A 102 kg transformer is lifted by its upper clamps, while its weight rests in the lower ones. Ties along the core's limbs, one at the front and one at the rear of each of the three, must join the two levels.

Measure from the limb's centre line at the lower stud line. Two M5 studs in 7.5 mm insulating tubes cross there at x = ±25, z = 0, and two more at x = ±12, z = 271. The core's steel reaches from z = -22 to z = 289.

Between them the tie passes through the coil, in a bore 66 mm wide. The gap between limb and bore is 2.5 mm, and a wedge of about 1.5 mm is driven into the same gap.

Six springs of 670 N also push the clamp levels apart. With the lift, that makes (1,000 + 6 × 670) / 6 = 840 N of pull in each tie. The winding alongside may reach 130 °C. Yearly need: 3,600.

The gap decides the thickness: 2.5 mm less a 1.5 mm wedge leaves 1 mm. Steel sheet of 1 mm is strong enough. The weakest section is across either pair of holes, where 64 - 2 × 8.5 = 47 mm of width remains, so 840 N gives 840 / 47 = 18 MPa.

The plate is 64 mm wide, which leaves 1 mm to each side of the bore. It is 300 mm long and stays within the height of the core at both ends.

All four holes are 8.5 mm, 0.5 mm clear all round the insulating tubes, so these can be pushed through without scraping. The lower pair stands 50 mm apart and the upper pair 24 mm, to match the studs.

It is cut by laser from galvanised sheet and stays flat, so it needs neither tooling nor plating afterwards. The corners are rounded to 3 mm.

CAD program (FreeCAD, mm):

```python
"""Tie plate, lying flat: y runs up the limb from the plate's lower end, 16 mm below the lower stud line."""

import FreeCAD as App
import Part
from FreeCAD import Vector

SIDES = (-1, 1)
LIMB = 65  # width of limbs and lower yoke, for 1.67 T
YOKE_H = 80  # the top yoke's strip is wider, and its mitres run out past the limbs
CORE_Z, WINDOW_H = 4, 166
WINDOW_Z = CORE_Z + LIMB
YOKE_Z = WINDOW_Z + WINDOW_H
YOKE_TOP = YOKE_Z + YOKE_H
TIE_T, TIE_W, TIE_L, TIE_Z = 1, 64, 300, 10
LOWER_H = 40
STUD_INSET = 18
STUD_H = LOWER_H - STUD_INSET
LOWER_STUD_Z, UPPER_STUD_Z = CORE_Z + STUD_H, YOKE_TOP - STUD_INSET
YOKE_STUD_OFFSET = 25
TOP_STUD_OFFSET = 12
YOKE_HOLE = 8.5

plate = Part.makeBox(TIE_W, TIE_L, TIE_T, Vector(-TIE_W / 2, 0, 0))
corners = [e for e in plate.Edges if abs(e.CenterOfMass.z - TIE_T / 2) < 1e-6]
plate = plate.makeFillet(3, corners)

holes = []
for offset, z in ((YOKE_STUD_OFFSET, LOWER_STUD_Z), (TOP_STUD_OFFSET, UPPER_STUD_Z)):
    for s in SIDES:
        holes.append(Part.makeCylinder(YOKE_HOLE / 2, TIE_T + 2, Vector(s * offset, z - TIE_Z, -1)))
plate = plate.cut(holes)

result = plate
Part.show(result)
```
